This plate roofs a linear motor's magnet slot and carries its rail. In mm from rail centre (x), mid-length (y), underside (z):
- Underneath: magnet row 300 long, x −6.5 to 18.5, pitch 7.5, 0.7 T. Carry its flux and 730 N pull.
- Spacer bar, 6 wide on x −10.5: M3 screws every 30 from y −120 to 120, 3 mm dowels at ±135.
- End blocks, 10 long: M3 at x −10.5 and 15, y ±155.
- Rail 14 wide on z 5.5, set straight; M3 every 30 from y −135 to 135.
- 6 × 0.2 scale tape, x 18.5, 1.5 under a head at z 6.2.
- End plates, y ±160: M3, x −4.5 and 8.5, z 2.75; 2.7 kN each in a crash.
- Keep-out: coil bar past x 19 below z 2.5; carriage past x 23.2 and above z 7; end bumpers above z 7.75.
- Clean-room air; 400 a year.

Flux calls for steel: S235, milled from flat bar, ground and nickel plated. Where it is thinnest over the magnets, it carries 0.7 × 7.5 / π / 4.5 = 0.37 T, about doubled by leakage, far from saturation. The magnets' pull bends it with only 730 × 13 / (300 × 5.2² / 6) = 7 MPa.

A 0.8 mm shoulder behind the rail sets it straight and stays 0.7 mm below the carriage. A groove at its foot clears the rail's corner.

The scale's ledge lies 1 mm below the rail seat, which gives the reading gap. Its 4 mm overhang is 1.5 mm thick, so the coil bar passes 0.5 mm beneath.

One dowel hole is round; the other is a slot along the plate, so the dowels' spacing may vary. The front screws are sunk 1.8 mm below the seat, because a 3 mm head on it would reach z 8.5, into the bumper.

The part in build123d (millimetres):

```python
"""Upper yoke."""

from build123d import *

UNC_4_40 = 2.85
PITCH = {2: 0.4, 2.5: 0.45, UNC_4_40: 0.635, 3: 0.5, 4: 0.7}
CORE = {2: 1.6, 2.5: 2.05, UNC_4_40: 2.25, 3: 2.5, 4: 3.3}
CLEAR = {2: 2.4, 2.5: 2.9, 3: 3.4}
HEAD_BORE = {2.5: 5.2, 3: 6}
HEAD_SINK = {2.5: 2.7, 3: 3.1}
THREAD_DEPTH = 6  # of the blind holes that the stage's own screws enter
RUN_OUT = 1  # drilled beyond a blind thread
SHORT_RUN = 1.5  # the same in pitches, under the user's screws: one that is too long jams there, over a closed floor
TRACK_L, RUN = 320, 300  # RUN: length of the magnet rows, rail and scale, and between the bumpers
BACK, FRONT = -14.5, 18.5
TRACK_W, MID_X = FRONT - BACK, (BACK + FRONT) / 2
YOKE_T, YOKE_R, SPACER_H = 5.5, 1.5, 9
UPPER_Z = YOKE_T + SPACER_H
SEAT_X, LEDGE_STEP = 13.5, 1
SHOULDER_H, RELIEF = 0.8, (1.5, 0.3)  # the rail is pushed against a shoulder behind it, with a groove at its foot
LEDGE_X, LEDGE_T, LEDGE_R = 22.5, 1.5, 4
LEDGE_TOP = YOKE_T - LEDGE_STEP
END_L = (TRACK_L - RUN) / 2
RAIL_PITCH = 30
RAIL_HOLES = [(0, RAIL_PITCH * (i + 0.5) - RUN / 2) for i in range(RUN // RAIL_PITCH)]
STACK_X = BACK + 4
SPACER_YS = [y + RAIL_PITCH / 2 for _, y in RAIL_HOLES[:-1]]
END_YS = [s * (TRACK_L - END_L) / 2 for s in (-1, 1)]
STACK_HOLES = [(STACK_X, y) for y in SPACER_YS + END_YS]
TIE_X, TIE_SPOT, TIE_SINK = 15, 6.5, 1.8  # the screws that tie the slot's open side; an overrunning carriage passes over their heads
TIE_HOLES = [(TIE_X, y) for y in END_YS]
DOWEL_SLIP = 3.02
DOWEL_SLOT = 4  # the upper yoke's second hole is long, so the dowels' distance may scatter
DOWELS = [(STACK_X, y) for _, y in (RAIL_HOLES[0], RAIL_HOLES[-1])]
COLUMN = 6.5
UPPER_ROW = UPPER_Z + YOKE_T / 2
RAIL_W = 14
DOWN = (Align.CENTER, Align.CENTER, Align.MAX)
TO_TOP = (0, 0, 0)
TO_NEAR = (90, 0, 0)
TO_FAR = (-90, 0, 0)


def places(points, turn=TO_TOP):
    return [Location(p, turn) for p in points]


def tapped(points, turn, d, depth, short=False):
    """Blind threads."""
    with Locations(*places(points, turn)):
        Cylinder(d / 2, depth, align=DOWN, mode=Mode.SUBTRACT)
        Cylinder(CORE[d] / 2, depth + (SHORT_RUN * PITCH[d] if short else RUN_OUT), align=DOWN, mode=Mode.SUBTRACT)


def counterbored(points, turn, d, sink=None):
    with Locations(*places(points, turn)):
        CounterBoreHole(CLEAR[d] / 2, HEAD_BORE[d] / 2, sink or HEAD_SINK[d])


def strip(front, radius):
    """Plan of a yoke from its back to a front edge with round corners."""
    with BuildSketch() as plan:
        with Locations((BACK, 0)):
            Rectangle(front - BACK, TRACK_L, align=(Align.MIN, Align.CENTER))
        fillet(plan.vertices().group_by(Axis.X)[-1], radius)
    return plan.sketch


def end_threads(z):
    for side, turn in ((-1, TO_NEAR), (1, TO_FAR)):
        tapped([(MID_X + s * COLUMN, side * TRACK_L / 2, z) for s in (-1, 1)], turn, 3, THREAD_DEPTH)


with BuildPart() as yoke:
    extrude(strip(FRONT, YOKE_R), YOKE_T)
    extrude(Pos(Z=LEDGE_TOP - LEDGE_T) * strip(LEDGE_X, LEDGE_R), LEDGE_T)
    with Locations((SEAT_X, 0, LEDGE_TOP)):  # the ledge for the scale
        Box(TRACK_W, TRACK_L, LEDGE_STEP, align=(Align.MIN, Align.CENTER, Align.MIN), mode=Mode.SUBTRACT)
    with Locations((-RAIL_W / 2, 0, YOKE_T)):
        Box(-RAIL_W / 2 - BACK, TRACK_L, SHOULDER_H, align=(Align.MAX, Align.CENTER, Align.MIN))
        Box(RELIEF[0], TRACK_L, RELIEF[1], align=(Align.MIN, Align.CENTER, Align.MAX), mode=Mode.SUBTRACT)
    with Locations(*RAIL_HOLES):
        Hole(3 / 2)
    with Locations(DOWELS[0]):
        Hole(DOWEL_SLIP / 2)
    with BuildSketch(), Locations(DOWELS[1]):
        SlotOverall(DOWEL_SLOT, DOWEL_SLIP, rotation=90)
    extrude(amount=YOKE_T + SHOULDER_H, mode=Mode.SUBTRACT)
    counterbored([(x, y, YOKE_T) for x, y in STACK_HOLES], TO_TOP, 3)
    with Locations(*[(x, y, YOKE_T) for x, y in TIE_HOLES]):
        CounterBoreHole(CLEAR[3] / 2, TIE_SPOT / 2, TIE_SINK)
    end_threads(UPPER_ROW - UPPER_Z)

result = yoke.part
```
